Twenty-one leads pass through the floor between the wet and dry sides of a drone's electronics bay. This part closes the floor round them.
- Floor: three openings in one line, 12 mm wide, from y −101 to −33, −27 to 27 and 33 to 101 mm.
- Two posts for a circuit board, 8 mm thick, stand on the floor's dry upper side at y −48 and 48 mm. Both are on the same side of the openings, with their centres 12 mm from the openings' centre line.
- Leads on the centre line, by y in mm. 5 mm thick: −24. 4 mm: −96, −60, −36, 12, 24, 36, 60, 96. 3 mm: −84, −72, −54, −48, 0, 48, 54, 66, 72, 78, 84, 90.
- The leads already carry their plugs, which must pass through.
- Splashes and damp from below, with traces of spray chemicals.
- One per drone, 1,000 a year.

The plugs are bigger than their leads, so closed holes can't work. I use one strip of 3 mm EPDM with a hole for each lead and a single slit that joins them all. A plug is pushed through the slit, and the rubber closes behind it.

Each hole has its lead's own diameter. The slit is 0.15 mm wide, one pass of the laser. About 111 mm of it lies open between leads over the openings, which makes some 17 mm², and nothing presses the rubber against the leads. The strip alone doesn't keep out splashes and damp, so I cover it with butyl putty: once all leads are in, a bead 10 mm wide and 2 mm thick is pressed over the whole slit and round each lead from above. Where a lead is changed later, the putty round it is renewed. The tightest neighbours keep 2.5 mm of rubber between them.

The strip is 18 mm wide and about 205 mm long. It laps the openings by 3 mm along the sides, 1.5 mm at two notches and 1.4 mm at the ends, where it is bonded to the floor. One strip over all three openings is quicker to place than three. The laser cuts outline, holes and slit together and needs no die.

A plain strip would run 1 mm into the two posts: its edge lies 9 mm from the centre line, and they begin at 8 mm. So that edge (the model's −y edge) has a notch at each post, 8 mm long and 1.5 mm deep. That leaves 0.5 mm of air at the post and 1.5 mm of lap.

The model, in build123d:

```python
"""Head lead seal. Its x is the brief's y; z = 0 lies on top of the floor."""

from math import radians, tan
from build123d import *

PLUG_PITCH = 12
FEED_SLOT = -2
LINK_SLOT = -1
SEAL_T, SEAL_SLIT, SEAL_W = 3, 0.15, 18
POSTS_AT, NOTCH_L, NOTCH_DEPTH = (-48, 48), 8, 1.5  # room for the circuit board's posts
CUT = Mode.SUBTRACT
ORIGIN = [(0, 0)]


def slope(angle):
    return tan(radians(angle))


def rect(x0, x1, y0, y1):
    return [(x0, y0), (x1, y0), (x1, y1), (x0, y1)]


def shrunk(points, by):
    """The polygon with every side moved inward."""
    corners = [Vector(p) for p in points]
    sides = [(b - a).normalized() for a, b in zip(corners, corners[1:] + corners[:1])]
    sense = 1 if sum(a.cross(b).Z for a, b in zip(corners, corners[1:] + corners[:1])) > 0 else -1
    inward = [Vector(-s.Y, s.X) * sense for s in sides]
    moved = [c + (inward[k - 1] + inward[k]) * (by / (1 + inward[k - 1].dot(inward[k]))) for k, c in enumerate(corners)]
    return [(p.X, p.Y) for p in moved]


def outline(points, r=0, on=Plane.XY):
    with BuildSketch(on) as sketch:
        Polygon(*points, align=None)
        if r:
            fillet(sketch.vertices(), r)
    return sketch.sketch


def slab(points, z0, z1, draft=0, r=0, on=Plane.XY, mode=Mode.ADD):
    """Extrudes an outline with corners r from z0 to z1; it narrows on the way by the draft."""
    start = outline(points, r, on.offset(z0))
    if not draft:
        return extrude(start, z1 - z0, dir=on.z_dir, mode=mode)
    return loft([start, outline(shrunk(points, abs(z1 - z0) * slope(draft)), r, on.offset(z1))], ruled=True, mode=mode)


def turned(profile, places=ORIGIN, on=Plane.XY, mode=Mode.ADD):
    """Revolves a profile of (radius, height) at each place."""
    with BuildPart() as round_part:
        revolve(outline(profile, on=Plane.XZ), Axis.Z)
    return add([on.location * Pos(place) * round_part.part for place in places], mode=mode)


def post(d, z0, z1, places=ORIGIN, draft=0, on=Plane.XY, mode=Mode.ADD):
    return turned([(0, z0), (d / 2, z0), (d / 2 - abs(z1 - z0) * slope(draft), z1), (0, z1)], places, on, mode)


def bore(d, z0, z1, places=ORIGIN, draft=0, on=Plane.XY):
    return post(d, z0, z1, places, draft, on, CUT)


DATA_WAY, TAIL_WAY, CAMERA_WAY = -54, 54, 66
HEAD_LEADS = sorted([(k * PLUG_PITCH, 5 if k == FEED_SLOT else 3 if k in (-7, -6, -4, 0, 4, 6, 7) else 4) for k in range(-8, 9) if k != LINK_SLOT]
                    + [(y, 3) for y in (DATA_WAY, TAIL_WAY, CAMERA_WAY, 78, 90)])


def seal_blank(leads):
    with BuildPart() as blank:
        slab(rect(leads[0][0] - 6.4, leads[-1][0] + 6.4, -SEAL_W / 2, SEAL_W / 2), 0, SEAL_T, r=3)
        for x, d in leads:
            bore(d, 0, SEAL_T, [(x, 0)])
    return blank.part


leads = HEAD_LEADS

with BuildPart() as seal:
    add(seal_blank(leads))
    slab(rect(leads[0][0], leads[-1][0], -SEAL_SLIT / 2, SEAL_SLIT / 2), 0, SEAL_T, mode=CUT)  # covered with butyl putty once the leads are in
    for x in POSTS_AT:
        slab(rect(x - NOTCH_L / 2, x + NOTCH_L / 2, -SEAL_W / 2 - 1, NOTCH_DEPTH - SEAL_W / 2), 0, SEAL_T, mode=CUT)

result = seal.part
```
